Heights are from the lower face of the lower bearing, on the rotor's axis.
- The part is the turning case of an outrunner motor and carries a rotor hub.
- Bearings: two 25 × 37 × 7, at 0 to 7 and 15 to 22 mm, with a spacer between their outer rings.
- Magnet ring: 106.9 mm outside, 98 inside, at 2.5 to 14.5 mm, round a fixed stator 97 mm across.
- Windings fill radius 36 to 46.5 mm, up to 17 mm. A fixed tube, radius 29.8 to 32 mm, rises to 13.5 mm.
- A fixed plate lies below, at -3.4 mm; outside radius 57.5 mm it rises to 0.5 mm.
- Hub: seats at 23.5 mm, with six M4 screws at radius 23.5 mm, at 45°, 90°, 135°, 225°, 270° and 315°. The yoke above it starts at 28 mm. The hub's spigot, 36.96 mm across, centres it in the bearing bore and reaches down to the upper bearing's outer ring, at 22 mm.
- 3,200 rpm, 5 N m peak, 67 N of lift; the windings need cooling air. Rain.
- 300 a year.

Only 0.5 mm separates magnets and stator, so the magnet seat must run true to the bearings. I turn both in one chucking, from 6061 bar, reaching the bearing seat past its lip.

The bearing seat is bored 37.03 mm for retaining compound, with a 1.5 mm lip under the lower bearing. The rim is 1.5 mm thick round the magnets, which stop on a shoulder. The top is stepped inside: 7 mm thick under the hub screws for their threads, and 2 mm over the windings.

Six windows in that thin top, between radius 31 and 45 mm, let air through the windings and out under the rim, which stays 5.9 mm above the fixed plate. The spokes between them are 7 mm wide. At 5 N m each carries 5/(6 × 0.031) = 27 N, so they are amply strong. The window corners are rounded to 4 mm for a sturdy cutter. Anodising guards against rain.

CAD program (build123d, mm):

```python
"""Bell. z = 0 lies 23 mm below the lower face of the lower bearing."""

import math
from build123d import *

BOND = 0.03
BEARING_R = 18.5
RACE_R = 17
BEARING_Z = 23
BELL_R = 55
BELL_HUB_Z = 21.5
BELL_RIM_Z = 25.5
BELL_TOP = 46.5
VENTS, VENT_R, SPOKE_W = 6, (31, 45), 7  # air passes the windings between these windows and the gap under the bell's rim
BELL_STEPS = [(20.5, 53.5, 37.5), (20.5, 52, 39.5), (27, 52, 42.5), (27, 47, 44.5)]  # inner and outer radius, floor
HUB_SCREW_R, HUB_SCREW_TURNS = 23.5, (45, 90, 135, 225, 270, 315)
HIGH = (Align.CENTER, Align.CENTER, Align.MAX)


def polar(r, turn):
    return r * math.cos(math.radians(turn)), r * math.sin(math.radians(turn))


def ring_of(r, turns, z=0):
    """Places on a circle, their z up."""
    return [Pos(*polar(r, turn), z) for turn in turns]


def chamfered(points):
    """Corners (r, z); a third number is the chamfer of that corner."""
    out = []
    for k, (r, z, *size) in enumerate(points):
        for near in (points[k - 1], points[(k + 1) % len(points)]) if size else ():
            far = math.hypot(near[0] - r, near[1] - z)
            out.append((r + (near[0] - r) * size[0] / far, z + (near[1] - z) * size[0] / far))
        if not size:
            out.append((r, z))
    return out


def half_section(points):
    with BuildSketch(Plane.XZ) as section:
        Polygon(*chamfered(points), align=None)
    return section.sketch


def annulus(inner, outer, z=0):
    with BuildSketch(Plane.XY.offset(z)) as plan:
        Circle(outer)
        Circle(inner, mode=Mode.SUBTRACT)
    return plan.sketch


def holes(places, d, depth, above=0):
    with Locations(*[place * Pos(0, 0, above) for place in places]):
        Cylinder(d / 2, depth + above, align=HIGH, mode=Mode.SUBTRACT)


BELL = [(RACE_R, BELL_HUB_Z), (BELL_STEPS[0][0], BELL_HUB_Z), (BELL_STEPS[0][0], BELL_RIM_Z), (BELL_R, BELL_RIM_Z, 0.3), (BELL_R, BELL_TOP - 3), (BELL_R - 9, BELL_TOP),
        (BEARING_R + BOND / 2, BELL_TOP, 0.5), (BEARING_R + BOND / 2, BEARING_Z), (RACE_R, BEARING_Z)]


def bell_vents():
    with BuildSketch() as plan:
        add(annulus(*VENT_R))
        with PolarLocations(0, VENTS // 2, 0, 180):
            Rectangle(2 * BELL_R, SPOKE_W, mode=Mode.SUBTRACT)
        fillet(plan.vertices(), 4)
    return plan.sketch


with BuildPart() as bell:
    revolve(half_section(BELL), Axis.Z)
    for inner, outer, floor in BELL_STEPS:
        extrude(annulus(inner, outer, floor), BELL_RIM_Z - floor, mode=Mode.SUBTRACT)
    extrude(Pos(0, 0, BELL_TOP) * bell_vents(), BELL_STEPS[-1][2] - BELL_TOP, mode=Mode.SUBTRACT)
    holes(ring_of(HUB_SCREW_R, HUB_SCREW_TURNS, BELL_TOP), 4, BELL_TOP - BELL_STEPS[1][2])

result = bell.part
```
